This fitting joins a drone's wooden wing to the tube it turns on. Students must be able to take the wing off the tube with hand tools; the fitting may stay on the wing. Datum: tube axis, X = 0 at the wing's root edge, outward positive; Y forward.

- Tube: 5.96 mm outside, ends at X = 27.5, with a vertical 2.05 mm cross hole at X = 24.
- Wing: 9 mm thick at the root, thinning 0.012 mm per mm on top, and drooping 1.2 degrees from the axis. Its nose rounds off ahead of about Y = 16.
- Root notch: 9 mm wide, 31 mm deep, on the axis.
- Vertical 2.4 mm holes in the wing at X = 24, Y = ±14.
- Fixed frame parts end at X = −6.
- Loads: 150 N outward, 0.8 N m of bending from lift, and 0.46 N m of twist about the tube from the propeller on the wing.
- No rocking on the tube.
- 10 a year; outdoors on dry days.

Wood splits if one bolt carries everything, so the load is spread. The fitting is a T: a stem with a socket for the tube, and a crossbar 54 mm wide that forks over both faces of the wing. The fork is bonded on, and two countersunk M2 bolts at Y = ±14 back up the glue. Its slot is 9.4 mm high, which leaves 0.2 mm for glue below and 0.4 to 0.6 mm above, where the wing thins. Under the fork's front edge, where the nose rounds off, the gaps grow to about 0.5 mm below and 0.8 mm above. The slot is tilted by the 1.2 degree droop.

The socket is 30 mm deep in a stem 15 mm high. Inside the wing's notch the stem narrows to 8.6 mm, which leaves 1.3 mm of wall on each side of the tube, but 4.5 mm above and below it. A third M2 bolt through the tube holds the wing on. At 150 N it presses on the nylon with about 10 MPa. The twist adds about 6 MPa at right angles to that, which makes just under 12 MPa together; PA12 yields at over 40. A set screw in a threaded insert, 7 mm from the root edge, takes up the play. Those two fasteners free the wing.

Printed PA12 gives the fork and socket in one piece. The socket is reamed, and the bolt hole drilled, in one jig.

CAD program (build123d, mm):

```python
"""Root fitting. The red T. Its crossbar is a fork, bonded and bolted over the wing's root; its stem is the spar's socket.

The middle bolt passes through the spar and holds the wing on; a set screw near the socket's mouth takes up the play.
X runs along the spar (the tube) from the drone's spin axis, so the wing's root edge lies at X = 80."""

from math import radians, tan
from build123d import *

M2_HOLE = 2.2
LEAD_IN = 0.4
SPAR_D = 6
CROSS_HOLE = 2.05  # for the M2 bolt through the spar
INSERT_D = 3
ROOT_X = 80
ANHEDRAL = 1.2
ROOT_LEAD = 40
ROOT_T = 9
NOTCH_L, NOTCH_W, NOTCH_R = 31, 9, 3
GLUE = 0.2
RUN_OUT = 4
STEM_W, STEM_H, STEM_R, STEM_FROM, STEM_TO, SOCKET_L = 13, 15, 4.2, 78, 113, 30
CROSS_FROM, CROSS_REAR, CROSS_FRONT, CROSS_T, CROSS_R = 97, -30, 24, 13.5, 8
SET_SCREW_X, CROSS_BOLT_X, CROSS_BOLT_Y, SUNK_HEAD_D = 87, 104, 14, 4.5
CROSS_Z = -(CROSS_BOLT_X - ROOT_X) * tan(radians(ANHEDRAL))
HANG = (Align.CENTER, Align.CENTER, Align.MAX)


def outline(corners):
    """A flat shape through corners (x, y, radius)."""
    with BuildSketch() as sketch:
        Polygon(*[corner[:2] for corner in corners], align=None)
        for x, y, radius in corners:
            if radius:
                fillet(sketch.vertices().sort_by_distance((x, y, 0))[0], radius)
    return sketch.sketch


WING_SEAT = Pos(ROOT_X, 0, 0) * Rot(0, ANHEDRAL, 0)


def root_notch(gap=0):
    """Where the fitting's socket enters the root; it runs out past the edge."""
    x, y, r = NOTCH_L - gap, NOTCH_W / 2 - gap, NOTCH_R - gap
    return outline([(-RUN_OUT, -y, 0), (x, -y, r), (x, y, r), (-RUN_OUT, y, 0)])


with BuildPart() as slot:
    Box(2 * NOTCH_L, 2 * ROOT_LEAD, ROOT_T + 2 * GLUE, align=(Align.MIN, Align.CENTER, Align.CENTER))
    extrude(root_notch(GLUE), ROOT_T, both=True, mode=Mode.SUBTRACT)
with BuildPart() as stem:
    with BuildSketch(Plane.YZ.offset(STEM_FROM)):
        RectangleRounded(STEM_W, STEM_H, STEM_R)
    extrude(amount=STEM_TO - STEM_FROM - 0.5)
    fillet(stem.edges().group_by(Axis.X)[-1], 3)
    fillet(stem.edges().group_by(Axis.X)[0], 1)
with BuildPart() as fitting:
    with BuildSketch(Plane.XY.offset(CROSS_Z)):
        add(outline([(CROSS_FROM, CROSS_REAR, 2), (STEM_TO, CROSS_REAR, CROSS_R), (STEM_TO, CROSS_FRONT, CROSS_R), (CROSS_FROM, CROSS_FRONT, 2)]))
    extrude(amount=CROSS_T / 2, both=True)
    fillet(fitting.edges().group_by(Axis.Z)[0] + fitting.edges().group_by(Axis.Z)[-1], 1.2)
    add(stem.part)
    add(WING_SEAT * slot.part, mode=Mode.SUBTRACT)
    with Locations(Plane((STEM_FROM, 0, 0), z_dir=(-1, 0, 0))):
        CounterSinkHole(SPAR_D / 2, SPAR_D / 2 + LEAD_IN, SOCKET_L, 90)
        with Locations((0, 0, -SOCKET_L)):
            Cone(0, SPAR_D / 2 - 0.1, 0.3 * SPAR_D, align=HANG, mode=Mode.SUBTRACT)
    with Locations((SET_SCREW_X, 0, STEM_H / 2)):
        Hole(INSERT_D / 2, STEM_H / 2)
    with Locations((CROSS_BOLT_X, 0, STEM_H / 2)):
        CounterSinkHole(CROSS_HOLE / 2, SUNK_HEAD_D / 2, STEM_H + 1, 90)
    with Locations(*[(CROSS_BOLT_X, y, CROSS_Z + CROSS_T / 2) for y in (CROSS_BOLT_Y, -CROSS_BOLT_Y)]):
        CounterSinkHole(M2_HOLE / 2, SUNK_HEAD_D / 2, CROSS_T + 1, 90)

result = fitting.part
```
